Design the worm wheel that turns a wiping pad's shaft in a window robot. Heights are from the worm's axis.

- Worm: brass, one start, right hand, module 0.6, 20° pressure angle, pitch diameter 7.2 mm. Its axis crosses the shaft's at 90°, 14.4 mm away.
- Reduction: 36 to 1.
- Shaft: upright steel, with a 3 mm square from a shoulder at -4.47 mm to its end at +2.2 mm. The journal below is 4 mm across, and its bush ends 0.2 mm under the shoulder.
- A fixed ring 0.5 mm above the shaft's end keeps the wheel on.
- The housing leaves a radius of 11.8 mm.
- Torque on the shaft: about 0.065 N m at work, 0.29 N m when the pad is stalled.
- Greased, closed case; it should run quietly.
- 200,000 a year.

A reduction of 36 and a centre distance of 14.4 mm fix the pitch diameter at 21.6 mm. The teeth lean at the worm's lead angle, 4.8°, and are 0.12 mm thinner than the worm's groove for backlash.

Acetal runs well on greased brass and can be moulded with its teeth finished. The mould parts at one face of the rim, so that the teeth lie whole in one half. Parted in mid-width, each half would hold the wheel from turning while the other dragged 0.18 mm of lean over the flanks. Over a width of 4.4 mm the teeth turn by only 1.9°, so the wheel screws itself out as the ejector pins push it, without a driven core. The core of the square bore stands in the other half and leaves first, as it would keep the wheel from turning.

Stalled, 0.29 N m gives 27 N at the pitch circle. If one tooth takes it at its tip over the full width, that is about 40 MPa, below acetal's yield of some 65.

Both faces are hollowed to a 1.8 mm web, which keeps the wall thickness even and the rim round. A boss under the wheel reaches down to the shaft's shoulder and sets the height. The square bore is 0.08 mm under size for a press fit.

CAD program (build123d, mm):

```python
"""Pad worm wheel."""

import math
from build123d import *

DRAFT = 1.0
DEEP_DRAFT = 0.6  # tall ribs, bosses and bores
PRESS = 0.08  # interference of a metal part in a moulded seat
WHEEL_D = 30
AXLE_Z = WHEEL_D / 2
WORM_M, WORM_D, PAD_WORMWHEEL_Z, WHEEL_WORMWHEEL_Z, WORMWHEEL_W = 0.6, 7.2, 36, 34, 4.4
SPUR_M = 0.7
LAY_PINION_Z = 10
AXLE_GEAR_Z = 28
RING_M, PAD_PINION_Z, RING_Z = 1, 10, 78
PRESSURE_ANGLE = 20
BACKLASH = 0.12
LEAD = math.pi * WORM_M
WORM_Y = 13.5
LAY_X = -6
LAY_Z = AXLE_Z + math.sqrt((SPUR_M * (LAY_PINION_Z + AXLE_GEAR_Z) / 2) ** 2 - LAY_X**2)
WORM_Z = LAY_Z + (WORM_D + WORM_M * WHEEL_WORMWHEEL_Z) / 2
SHAFT_Y = WORM_Y + (WORM_D + WORM_M * PAD_WORMWHEEL_Z) / 2
SHAFT_X = -math.sqrt((RING_M * (RING_Z - PAD_PINION_Z) / 2) ** 2 - SHAFT_Y**2)
SHAFT_SQUARE = 3
SHAFT_BOSS_Z = 36
SHAFT_SHOULDER_Z = SHAFT_BOSS_Z + 0.2
CUT = Mode.SUBTRACT


def tan(degrees):
    return math.tan(math.radians(degrees))


def polar(r, degrees):
    return r * math.cos(math.radians(degrees)), r * math.sin(math.radians(degrees))


def drafted(face, z0, z1, draft=DRAFT):
    """A flat outline raised or sunk from z0 to z1, narrowing as it goes."""
    face = face.moved(Pos(0, 0, z0 - face.center().Z))
    face = face if face.normal_at().Z * (z1 - z0) > 0 else -face
    way = Vector(0, 0, z1 - z0)
    return Solid.extrude_taper(face, way, draft) if draft else Solid.extrude(face, way)


def pegs(points, d, z0, z1, draft=DEEP_DRAFT):
    """Round bosses or holes, d across at z0 and narrowing toward z1."""
    h, planes = abs(z1 - z0), [Plane((x, y, z0), z_dir=(0, 0, z1 - z0)) for x, y in points]
    return [Solid.make_cone(d / 2, d / 2 - h * tan(draft), h, p) if draft else Solid.make_cylinder(d / 2, h, p) for p in planes]


def turned(profile, angle=360):
    """A solid of revolution about z from (radius, z) corners; a third number rounds that corner."""
    face = Face(Wire.make_polygon([(p[0], 0, p[1]) for p in profile]))
    for r, z, radius in (p for p in profile if len(p) > 2):
        face = face.fillet_2d(radius, [face.vertices().sort_by_distance((r, 0, z))[0]])
    return Solid.revolve(face, angle, Axis.Z)


def polygon(points, corner=0):
    face = Face(Wire.make_polygon([(x, y, 0) for x, y in points]))
    return face.fillet_2d(corner, face.vertices()) if corner else face


def flats(sides, across):
    return polygon([polar(across / 2 / math.cos(math.pi / sides), 360 * (k + (sides == 4) / 2) / sides) for k in range(sides)])


def teeth(module, count, shift=0.0, phase=0.0, thin=BACKLASH / 2, addendum=1.0, dedendum=1.25, flare=0.0, round_root=False):
    """An involute gear's outline, with a tooth centred on `phase`; below the base circle `flare` widens its foot, or a round root joins it to the next."""
    pitch, alpha = module * count / 2, math.radians(PRESSURE_ANGLE)
    base, tip, root = pitch * math.cos(alpha), pitch + (addendum + shift) * module, pitch - (dedendum - shift) * module
    width = module * (math.pi / 2 + 2 * shift * math.tan(alpha)) - thin

    def half(r):
        roll = math.acos(min(base / r, 1))
        return math.degrees(width / 2 / pitch + math.tan(alpha) - alpha - math.tan(roll) + roll)

    foot, step, edges = max(base, root), 360 / count, []
    radii, heel = [foot + (tip - foot) * (k / 4) ** 1.5 for k in range(5)], half(foot) + math.degrees(flare / root)
    for middle in (phase + k * step for k in range(count)):
        for side in (-1, 1):
            edges.append(Edge.make_spline([Vector(polar(r, middle + side * half(r))) for r in radii]))
            if root < foot and not round_root:
                edges.append(Edge.make_line(polar(root, middle + side * heel), polar(foot, middle + side * half(foot))))
        edges.append(Edge.make_three_point_arc(*(polar(tip, middle + side * half(tip)) for side in (-1, 0, 1))))
        r, angle = (foot, half(foot)) if round_root else (root, heel)
        edges.append(Edge.make_three_point_arc(polar(r, middle + angle), polar(root, middle + step / 2), polar(r, middle + step - angle)))
    return Face(Wire(edges))


def coring(r0, r1, width):
    """The hollows on both sides of a moulded wheel's web."""
    return [turned([(r0, side * width / 2), (r1, side * width / 2), (r1 - 0.1, side * 0.9), (r0 + 0.1, side * 0.9)]) for side in (-1, 1)]


def worm_teeth(count, phase=0.0):
    """Right-hand helical teeth, at the worm's lead angle of 4.8 degrees."""
    twist = math.degrees(WORMWHEEL_W * WORM_M / WORM_D / (WORM_M * count / 2))
    face = teeth(WORM_M, count, phase=phase - twist / 2, thin=BACKLASH, flare=0.1).moved(Pos(0, 0, -WORMWHEEL_W / 2))
    return Solid.extrude_linear_with_rotation(face, (0, 0, -WORMWHEEL_W / 2), (0, 0, WORMWHEEL_W), twist)


offset = (LAY_X - SHAFT_X + LEAD / 4) % LEAD  # from its axis to the worm's nearest groove
phase = -90 + math.degrees(offset / (WORM_M * PAD_WORMWHEEL_Z / 2))
half, foot = WORMWHEEL_W / 2, SHAFT_SHOULDER_Z - WORM_Z
with BuildPart() as gear:
    add(worm_teeth(PAD_WORMWHEEL_Z, phase))
    add(coring(3.7, 8.3, WORMWHEEL_W), mode=CUT)
    add(pegs([(0, 0)], 7.4, -half, foot, DRAFT))
    add(drafted(flats(4, SHAFT_SQUARE - PRESS), foot, half, 0), mode=CUT)

result = gear.part
```
